Right-hand wall of a fireplace casing, including its 45° rear corner. x runs from the centre, y back from the front, z from the floor.

Outer face: x = 436 to y = 409.6, then 45° to (289.6, 556). Base and top rims overlap it outside.

4.8 mm screws:
- rims: z = 13 and 931, at y = 41, 206, 372 and ±74 from the corner's middle;
- front panels: y = 15, z = 50, 114, 732, 884;
- heat shield, front edge at y = 2: x = 424.5, z = 250, 450, 650;
- back panel, lapped inside the corner 90 behind its middle: z = 47, 250, 452, 655, 858.

M6 firebox nuts: y = 125 and 44 ahead of the corner's middle, z = 40, 155. Spacers, 3.5 mm screws: y = 134 and the corner's middle, z = 212, 292, 713, 793.

Closed until needed: 160 mm port at (y 232, z 422); 122 mm port at (206, 125), screws on a 114 square. Floor-screw heads, 9.1 mm, pass at y = 68 and 346, up to z = 26. Expect 165 °C. Yearly need: 1,500.

One sheet covers the side and the rear corner, which saves a joint. It is 1 mm galvanised steel, laser-cut and folded, 940 mm high so that it stands between base and lid. A 32 mm return at the front stiffens the edge and gives the heat shield something to be screwed to. It stops short of both rims.

Hole sizes follow which sheet the screw bites. Where the rims, front panels and spacers are screwed on from outside, this wall has pilots of 3.6 or 2.6 mm. Where screws pass through it into the back panel or the shield, it has 5.3 mm holes. The M6 holes are 8 mm, to take up the error of a welded firebox.

Both ports are knockouts with a 3 mm slit and three 4 mm bridges. The floor screws pass through 12 mm slots that are open at the bottom, so the wall can drop in over them.

The model, in CadQuery:

```python
"""Right side."""

import math

import cadquery as cq

WIDTH, HEIGHT, DEPTH, CORNER = 874, 945, 557, 147
SHEET = 1
TRIM = 1.5
BLOCK = 10
RIM, RIM_SCREW = 25, 13  # flange height, and its screws from the fold
RIM_SIDE_Y, RIM_CORNER_U = (41, 206, 372), (-74, 74)
TAB_Y = (68, 346)
TAB_SCREW_Z = 26
TAB_HEAD_D = 12  # slots in the sides that pass the tab screws' heads
UPPER_SCREW_Z = (732, 884)
LOWER_SCREW_Z = (50, 114)
FRONT_SCREW_Y = 15
SEAM_U, SEAM_Z = 90, (47, 250, 452, 655, 858)
MARK_Y, MARK_D = (59, 370), 3  # spare pilot holes in the sides
BLOWER_Y, BLOWER_Z, BLOWER_D = 232, 422, 160  # for a 6 in adapter
INTAKE_Y, INTAKE_Z, INTAKE_D, INTAKE_PITCH = 206, 125, 122, 114  # for the installer's 4 in duct adapter
SLIT, BRIDGE = 3, 4  # knockouts
JACKET_GAP = 25
JACKET_SCREW_Z = (250, 450, 650)
VEE_SCREWS = 80
SPACER_Y = 134
SPACER_Z = (252, 753)
BAR_PLAY = 1
BEARER_BOLT_Y = 125
BEARER_BOLT_U = -44
BEARER_BOLT_Z = (40, 155)
WINDOW_W = 779
CLEAR = 5.3
PILOT = 3.6
SMALL_PILOT = 2.6
M6_WIDE = 8

HALF = WIDTH / 2
TOP_Z = HEIGHT - SHEET
WINDOW_X = WINDOW_W / 2
FACE_X = WINDOW_X + TRIM + BAR_PLAY
SIDE = cq.Plane((HALF, 0, 0), (0, 1, 0), (1, 0, 0))
SLANT = cq.Plane((HALF - CORNER / 2, DEPTH - CORNER / 2, 0), (-1, 1, 0), (1, 1, 0))
FRONT = cq.Plane.named("XZ")

RIM_SCREW_Z = (RIM_SCREW, TOP_Z - RIM_SCREW)
SPACER_SCREW_Z = [z + s * VEE_SCREWS / 2 for z in SPACER_Z for s in (-1, 1)]


def bent(outline, outer, inner, start, end):
    """A folded sheet, rounded at the outer and inner corners of its fold."""
    middle = (start + end) / 2
    return (
        cq.Workplane("XY", origin=(0, 0, start))
        .polyline(outline)
        .close()
        .extrude(end - start)
        .edges(cq.selectors.NearestToPointSelector((*inner, middle)))
        .fillet(SHEET)
        .edges(cq.selectors.NearestToPointSelector((*outer, middle)))
        .fillet(2 * SHEET)
    )


def holes(plane, across, up, d):
    """Drills that enter the sheet from outside."""
    return (
        cq.Workplane(plane)
        .pushPoints([(u, v) for u in across for v in up])
        .circle(d / 2)
        .extrude(-12)
    )


def knockout(y, z, d):
    """A disc that hangs on three bridges."""
    centre = cq.Workplane("YZ", origin=(HALF, y, z))
    bridges = centre.polarArray(d / 2, 90, 360, 3).rect(4 * SLIT, BRIDGE).extrude(-3 * SHEET)
    return centre.circle(d / 2).circle(d / 2 - SLIT).extrude(-3 * SHEET).cut(bridges)


# side and rear corner
x = HALF - SHEET
miter = SHEET * math.tan(math.radians(22.5))
diagonal = math.sqrt(0.5)
fold_y = DEPTH - CORNER - miter
end_x = HALF - CORNER - miter + 3 * diagonal
end_y = DEPTH - SHEET - 3 * diagonal
wall = bent(
    [
        (x, 3 * SHEET),
        (x, fold_y),
        (end_x, end_y),
        (end_x - SHEET * diagonal, end_y - SHEET * diagonal),
        (x - SHEET, fold_y - miter),
        (x - SHEET, 3 * SHEET),
    ],
    (x, fold_y),
    (x - SHEET, fold_y - miter),
    2 * SHEET,
    TOP_Z - 2 * SHEET,
)

# front return
return_x = FACE_X + BLOCK + 2
front_return = bent(
    [
        (return_x, SHEET),
        (x, SHEET),
        (x, RIM),
        (x - SHEET, RIM),
        (x - SHEET, 2 * SHEET),
        (return_x, 2 * SHEET),
    ],
    (x, SHEET),
    (x - SHEET, 2 * SHEET),
    RIM + 3,
    TOP_Z - RIM - 3,
)

# open below, behind the floor tabs
tab_slots = (
    cq.Workplane(SIDE)
    .pushPoints([(y, 0) for y in TAB_Y])
    .slot2D(2 * TAB_SCREW_Z + TAB_HEAD_D, TAB_HEAD_D, 90)
    .extrude(-3 * SHEET)
)

adapter_y = (INTAKE_Y - INTAKE_PITCH / 2, INTAKE_Y + INTAKE_PITCH / 2)
adapter_z = (INTAKE_Z - INTAKE_PITCH / 2, INTAKE_Z + INTAKE_PITCH / 2)

side = (
    wall.union(front_return)
    .cut(knockout(BLOWER_Y, BLOWER_Z, BLOWER_D))
    .cut(holes(SIDE, RIM_SIDE_Y, RIM_SCREW_Z, PILOT))
    .cut(holes(SLANT, RIM_CORNER_U, RIM_SCREW_Z, PILOT))
    .cut(holes(SIDE, [FRONT_SCREW_Y], UPPER_SCREW_Z + LOWER_SCREW_Z, PILOT))
    .cut(holes(SLANT, [SEAM_U], SEAM_Z, CLEAR))
    .cut(holes(FRONT, [HALF - JACKET_GAP / 2], JACKET_SCREW_Z, CLEAR))
    .cut(tab_slots)
    .cut(holes(SIDE, [BEARER_BOLT_Y], BEARER_BOLT_Z, M6_WIDE))
    .cut(holes(SLANT, [BEARER_BOLT_U], BEARER_BOLT_Z, M6_WIDE))
    .cut(holes(SIDE, [SPACER_Y], SPACER_SCREW_Z, SMALL_PILOT))
    .cut(holes(SLANT, [0], SPACER_SCREW_Z, SMALL_PILOT))
    .cut(holes(SIDE, MARK_Y, SPACER_SCREW_Z, MARK_D))
    .cut(knockout(INTAKE_Y, INTAKE_Z, INTAKE_D))
    .cut(holes(SIDE, adapter_y, adapter_z, PILOT))
)

result = side
```
